Visitors look a guide robot in the eye, so its eyeballs must be white, smooth and light. Each turns 30 degrees to either side on an upright axis. Datum: ball centre, y backward, z up.

- A lid of 25 mm inside radius closes over the ball; leave about 1 mm.
- Iris: a glass cap of 18 mm diameter, whose flat back lies 20 mm ahead of the centre.
- A fixed arm, 7 mm wide, comes in from behind between z −11.5 and −5.5. Its round end is bored on the z axis for a 3 mm pin, which turns with the ball.
- A flat bar lies just above z = 1.3. It is joined to the ball 14 mm behind the axis by an M2 shoulder screw in a threaded insert with a 3 mm hole, and pushes sideways with up to 13 N. The bar's run to the other eye is 5 mm wide, and its middle lies 24 mm behind the axis when the eye looks straight ahead. The bar swings with the ball's lever but stays parallel to itself.
- Dry, behind a clear cover. 80 a year.

The ball has a radius of 24 mm, which leaves 1 mm under the lid. It needs a thin skin outside and a seat for the pin and a lever inside, which a mould could only do in several pieces. I sinter it in white PA12 and tumble it smooth.

The skin is 2 mm. The back is cut off 9 mm behind the centre, which lets the powder out and gives the arm room to swing. Inside stands a 9 mm column, cut by a 6.4 mm gap for the arm, so the pin is held above and below it. The pin's hole starts at the bottom and ends blind, out of sight. At 3.1 mm it doesn't grip the pin, which is glued in.

A lever of 6 x 5 mm reaches back to the bar. At 13 N its root sees about 4 MPa. The iris sits in an 18.2 mm pocket with 2 mm of wall behind it.

The bar sets the place of that cut. At 30 degrees the rim of the cut back clears the bar's run to the other eye by 0.7 mm. Cut off 10 mm behind the centre, the ball would come within 0.1 mm of the bar, which is less than sintering can hold, so the two could rub.

The model, in FreeCAD:

```python
"""Eyeball. Open at the back; the cradle's arm goes between its two columns, and the lever takes the tie bar."""

import FreeCAD as App
import Part
from FreeCAD import Vector

EYE_R = 24
EYE_BACK = 9  # at 30 degrees the rim clears the tie bar by 0.7
IRIS_D = 18
IRIS_SEAT = 20
PIN_RUN = 3.1
INSERT_HOLE = 3
CRADLE_Z = -11.5
CRADLE_T = 6
CRANK = 14
SERVO_EAR = 2.5
HORN_FACE = 15.3
TIE_Z = CRADLE_Z - SERVO_EAR + HORN_FACE

X = Vector(1, 0, 0)
Y = Vector(0, 1, 0)
Z = Vector(0, 0, 1)
SIZE = 4 * EYE_R


def ball(radius):
    """A sphere with its seam at the open back."""
    return Part.makeSphere(radius).rotated(Vector(0, 0, 0), Z, 90)


# hollow, with a flat wall behind the iris and a column down the middle
hollow = ball(EYE_R - 2)
hollow = hollow.cut(Part.makeBox(SIZE, SIZE, SIZE, Vector(-SIZE / 2, -(IRIS_SEAT - 2) - SIZE, -SIZE / 2)))
hollow = hollow.cut(Part.makeCylinder(4.5, 2 * EYE_R, Vector(0, 0, -EYE_R)))
eye = ball(EYE_R).cut(hollow)

# open back
eye = eye.cut(Part.makeBox(SIZE, SIZE, SIZE, Vector(-SIZE / 2, EYE_BACK, -SIZE / 2)))

# gap for the cradle's arm
eye = eye.cut(Part.makeBox(10, 10, CRADLE_T + 0.4, Vector(-5, -5, CRADLE_Z - 0.2)))

# lever
r = 6 / 2
slot = Part.Wire([
    Part.LineSegment(Vector(r, 0, TIE_Z), Vector(r, CRANK, TIE_Z)).toShape(),
    Part.Arc(Vector(r, CRANK, TIE_Z), Vector(0, CRANK + r, TIE_Z), Vector(-r, CRANK, TIE_Z)).toShape(),
    Part.LineSegment(Vector(-r, CRANK, TIE_Z), Vector(-r, 0, TIE_Z)).toShape(),
    Part.Arc(Vector(-r, 0, TIE_Z), Vector(0, -r, TIE_Z), Vector(r, 0, TIE_Z)).toShape(),
])
eye = eye.fuse(Part.Face(slot).extrude(Z * -5)).removeSplitter()

# iris seat, pin hole and insert hole
eye = eye.cut(Part.makeCylinder((IRIS_D + 0.2) / 2, EYE_R + 1 - IRIS_SEAT, Vector(0, -EYE_R - 1, 0), Y))
eye = eye.cut(Part.makeCylinder(PIN_RUN / 2, EYE_R + 7, Vector(0, 0, -EYE_R - 1)))
eye = eye.cut(Part.makeCylinder(INSERT_HOLE / 2, 7, Vector(0, CRANK, TIE_Z - 6)))

result = eye.removeSplitter()
Part.show(result)
```
